Small part, large number: 600 a year, six in each aircraft. It is the fixed half of the hinge that carries a drone's tail control surface.

Take the hinge line as datum. A 2 mm ground carbon rod runs along it and turns in this part. The plywood rear spar is 3 mm thick, with its rear face 6.3 mm ahead of the hinge line. It has a slot 6.2 mm long (along the hinge) and 3.2 mm high, level with the rod. The control surface has slots round the hinge line. The narrowest is 6.5 mm wide and this part locates the surface in it; all end 3.5 mm behind the hinge line. The surface turns 25 degrees each way.

The worst load is 70 N square to the rod, from the servo: its pushrod pulls the hinge line straight towards the spar or pushes it straight away. The hinge must turn freely without grease from -15 to 60 °C, and play here is felt as flutter, so keep it small.

PA12 runs dry on a ground carbon rod, and 600 pieces this small nest in a corner of a powder build. A printed bore is too rough for a close hinge, so the eye is reamed to 2.03 mm, which leaves 0.03 mm of play.

The lug is 6 mm wide, for 0.5 mm of room in the narrowest slot. Between the chamfers 5 mm of bore bears on the rod: 70 N on 2 x 5 mm gives 7 MPa, which is modest for slow movement.

The eye is 5 mm across. That leaves 1.5 mm of wall round the rod and 1 mm to the end of the surface's slot. The arm keeps the eye's 5 mm height up to the spar, then steps down to a 3 mm tab that fills the spar's thickness. The shoulders, 1 mm above and below, stop against the spar's rear face and so set the hinge line's distance without a jig. The tab is glued.

Both mouths of the bore are chamfered by 0.5 mm, so that a long thin rod finds its way from lug to lug.

The model, in CadQuery:

```python
"""Ruddervator lug."""

import cadquery as cq

PLY = 3
EYE_PLAY = 0.03  # of the reamed eyes of hinges and linkages
LEAD_IN = 0.5
LUG_WIDTH = 6

rod = 2  # hinge rod
tab = 2 * rod - 1  # height of the tabs in the rear spar
reach = 6.288  # from the hinge to the front of the rear spar
eye = rod + 0.5

lug = (
    cq.Workplane("XZ")
    .moveTo(0, eye)
    .lineTo(reach, eye)
    .lineTo(reach, tab / 2)
    .lineTo(reach + PLY, tab / 2)
    .lineTo(reach + PLY, -tab / 2)
    .lineTo(reach, -tab / 2)
    .lineTo(reach, -eye)
    .lineTo(0, -eye)
    .threePointArc((-eye, 0), (0, eye))
    .close()
    .moveTo(0, 0)
    .circle((rod + EYE_PLAY) / 2)
    .extrude(LUG_WIDTH / 2, both=True)
    .edges("%CIRCLE")
    .edges(cq.selectors.RadiusNthSelector(0))
    .chamfer(LEAD_IN)
)

result = lug
```
